A joint drive reads its output angle with a magnetic chip at its back, but the output disc is at the front. This part carries the angle through the hollow motor shaft. Four per robot, 200 a year.

All distances are from the output disc's rear face. The disc has a central bore of 2.98 mm, 6.5 mm long. Behind it come a sun gear with a 4.3 mm bore and a motor shaft with a 4.5 mm bore. The shaft ends in a plastic bush, 4.04 mm bore and 4 mm long, whose rear end is at 48.3 mm. There the part must present a magnet, 3 mm across and 2 mm thick, its face flush with that plane and centred on the axis.

The motor shaft turns round the part at up to about 1,150 rpm. The load is only the bush's friction. Motor and gears must pull off backward over the part, and nothing near the magnet may bend its field.

The smallest passage is the bush's 4.04 mm bore, and everything must slide off over the rod. So it is 4 mm thick along its whole free length, with 0.15 mm of air all round in the sun.

Stainless 303 is practically non-magnetic, so the end that surrounds the magnet does not draw off its field. It also turns well and gives the bush a clean running surface.

At the front a 3 mm spigot, 6 mm long, is pressed into the 2.98 mm bore. The step up to 4 mm forms a shoulder against the disc, which sets the magnet's distance from the chip without any adjustment: 48.3 mm from shoulder to tip.

The tail runs in the bush, so the long thin rod is held at both ends and the magnet stays central. A cup 3.05 mm wide and 2 mm deep takes the magnet flush, with room for adhesive and a wall just under 0.5 mm.

The part in FreeCAD (millimetres):

```python
"""Strong encoder rod. z = 0 is the drive's mounting face, 9.5 mm ahead of the output disc's rear face; the magnet's end points to -z."""

import FreeCAD as App
import Part
from FreeCAD import Vector

STRONG = dict(bearing=(70, 86, 8), back=-57)
ENCODER_ROD_D = 4
ENCODER_SPIGOT = (3, 6)
MAGNET = (3, 2)
MAGNET_CUP_D = 3.05
MAGNET_PROUD = 0.8


def turned(corners):
    """Revolves a half section of (radius, z) corners about z."""
    points = [Vector(x, 0, z) for x, z in corners]
    face = Part.Face(Part.makePolygon(points + points[:1]))
    return face.revolve(Vector(0, 0, 0), Vector(0, 0, 1), 360)


drive = STRONG

(d, length), shoulder, tip = ENCODER_SPIGOT, -drive["bearing"][2] - 1.5, drive["back"] - MAGNET_PROUD
r, fit, cup = ENCODER_ROD_D / 2, d / 2, MAGNET_CUP_D / 2
rod = turned([(0, shoulder + length), (fit - 0.3, shoulder + length), (fit, shoulder + length - 0.3),
              (fit, shoulder), (r, shoulder), (r, tip + 0.15), (r - 0.15, tip),
              (cup, tip), (cup, tip + MAGNET[1]), (0, tip + MAGNET[1])])

result = rod
Part.show(result)
```
